- Holds the inner end of a fixed wheel axle above a frame rail. A second support on the rail's outer side centres the axle.
- Datum: the axle's axis.
- Rail: steel tube with a flat side 30 mm high, from 23 to 53 mm below the datum, with 4 mm corner radii. This part sits against its inner side.
- Axle: an M16 end passes through, and a 24 mm shoulder stops in the plane of the rail's inner side. A nut, 24 mm across flats, closes it from the other side.
- A cross tube, as high as the rail, lies 46.5 mm behind the datum.
- Loads: 1.25 kN downward and 160 N along the axle.
- Wet, gritty surroundings; 120 needed a year.

A flat plate welded to the rail does this job: 5 mm S235, laser cut and tumbled.

The foot is 76 mm wide, which leaves 8.5 mm to the cross tube for the weld. It laps the rail's side by 23 mm and stops 7 mm above the rail's lower edge, so a fillet weld fits below it too. The sides taper to 48 mm at the top, 24 mm above the axle, with 18 mm corners.

The bore is 16.3 mm, an easy fit on M16. The outer support already centres the axle, and a second close bore would fight it after welding. The nut clamps the plate against the shoulder.

The sideways load is the harder one: 160 N × 23 mm / 278 mm³ = 13 MPa at the rail's top edge.

CAD program (FreeCAD, mm):

```python
"""Inner lug."""

import FreeCAD as App
import Part
from FreeCAD import Vector

SKIRT_Z = 25
PLATE = 5
IDLER_R = 78
LUG_W, LUG_R = 76, 24
STUB_THREAD = 16
bore = STUB_THREAD + 0.3

foot = SKIRT_Z + 7 - IDLER_R


def upright_edges(shape, y):
    """Edges through the plate's thickness at the given y."""
    return [
        e for e in shape.Edges
        if abs(e.CenterOfMass.z - PLATE / 2) < 1e-4 and abs(e.CenterOfMass.y - y) < 1e-4
    ]


outline = Part.makePolygon([
    Vector(-LUG_W / 2, foot, 0),
    Vector(LUG_W / 2, foot, 0),
    Vector(LUG_R, LUG_R, 0),
    Vector(-LUG_R, LUG_R, 0),
    Vector(-LUG_W / 2, foot, 0),
])
lug = Part.Face(outline).extrude(Vector(0, 0, PLATE))
lug = lug.makeFillet(18, upright_edges(lug, LUG_R))
lug = lug.makeFillet(4, upright_edges(lug, foot))
lug = lug.cut(Part.makeCylinder(bore / 2, PLATE + 2, Vector(0, 0, -1)))

result = lug
Part.show(result)
```
